Behind a 42 mm square motor turns an optical code disc, and behind that sits a small circuit board with its sensor. This part carries the board and keeps dust and stray light off the disc.

Datum: the motor's rear face and shaft axis. The face has M3 threads, 5.5 mm deep, on a 31 mm square. The disc is 25 mm across and its rear face lies at 6.5 mm. It is glued on its hub before this part is fitted, so the part must pass over it. The board is 39 mm square with 3.2 mm holes on the same 31 mm square; its front face must lie at 10 mm.

A connector on the motor's face, 13.2 mm wide, begins 17.3 mm above the axis and needs free access from behind. The board has a notch for it, 14 mm wide, from 17 mm above the axis up to the board's edge. Everything goes inside a cover measuring 47 × 49 mm within. Loads are slight. 1,000 a year.

A round cup keeps out light and dust, and four posts set the board's distance. One moulding does both. At 1,000 a year the tool has to be simple, so all walls taper the same way: one half forms the whole shape against a flat plate. The material is black PC-ABS.

The cup is 33.5 mm across at its foot, which clears the motor's connector by 0.55 mm. Walls and floor start at 1.6 mm, with 1 degree of draft. The floor has a 27 mm opening, so the cup passes over the 25 mm disc with 1 mm all round.

The posts stand outside the cup on the 31 mm square, 7 mm across and 10 high, and arms 5 mm wide tie them to it. Their 3.4 mm holes let one set of M3 screws clamp board and housing to the motor. The board itself closes the cup.

The arms' sides and the edge of the floor's opening are only 1.6 mm high, but straight they would drag along the tool as the part comes off. So they have the same 1 degree: away from the motor the arms narrow from their 5 mm and the opening widens from its 27 mm, by 0.03 mm a side.

CAD program (FreeCAD, mm):

```python
"""Encoder housing. Stands on the motor's rear bell, keeps dust and light off the disc, and carries the board."""

import math
import FreeCAD as App
import Part
from FreeCAD import Vector

DRAFT, ROOT_R = 1, 0.6  # of mouldings: walls and inside corners
MOTOR_HOLES = 31
ENC_HOUSING_H, ENC_HOUSING_D, ENC_WALL, ENC_FLOOR_BORE, ENC_BOSS_D, ENC_ARM_W = 10, 33.5, 1.6, 27, 7, 5
CLEARANCE = {2.5: 2.9, 3: 3.4, 4: 4.5, 5: 5.5, 6: 6.6}
BOTH = (-1, 1)


def square(side, z):
    return [Vector(i * side / 2, j * side / 2, z) for i in BOTH for j in BOTH]


def rectangle(length, width, z):
    x, y = length / 2, width / 2
    return Part.makePolygon([Vector(-x, -y, z), Vector(x, -y, z), Vector(x, y, z), Vector(-x, y, z), Vector(-x, -y, z)])


def drafted_cylinder(radius, height, taper, z=0):
    return Part.makeCone(radius, radius - height * math.tan(math.radians(taper)), height, Vector(0, 0, z))


bosses = square(MOTOR_HOLES, 0)
housing = drafted_cylinder(ENC_HOUSING_D / 2, ENC_HOUSING_H, DRAFT)

arm_length = MOTOR_HOLES * math.sqrt(2)
inset = 2 * ENC_WALL * math.tan(math.radians(DRAFT))
arm = Part.makeLoft([
    rectangle(arm_length, ENC_ARM_W, 0),
    rectangle(arm_length - inset, ENC_ARM_W - inset, ENC_WALL),
], True, True)
arms = [arm.rotated(Vector(0, 0, 0), Vector(0, 0, 1), angle) for angle in (45, -45)]

posts = [Part.makeCone(ENC_BOSS_D / 2, ENC_BOSS_D / 2 - 0.2, ENC_HOUSING_H, p) for p in bosses]
holes = [Part.makeCone(CLEARANCE[3] / 2, CLEARANCE[3] / 2 + 0.2, ENC_HOUSING_H, p) for p in bosses]
housing = housing.multiFuse(arms + posts).removeSplitter()

cavity = drafted_cylinder(ENC_HOUSING_D / 2 - ENC_WALL, ENC_HOUSING_H, -DRAFT, ENC_WALL)
cavity = cavity.makeFillet(ROOT_R, [e for e in cavity.Edges if abs(e.CenterOfMass.z - ENC_WALL) < 0.01])
floor_bore = drafted_cylinder(ENC_FLOOR_BORE / 2, ENC_WALL, -DRAFT)

for tool in holes + [cavity, floor_bore]:
    housing = housing.cut(tool)

result = housing.removeSplitter()
Part.show(result)
```
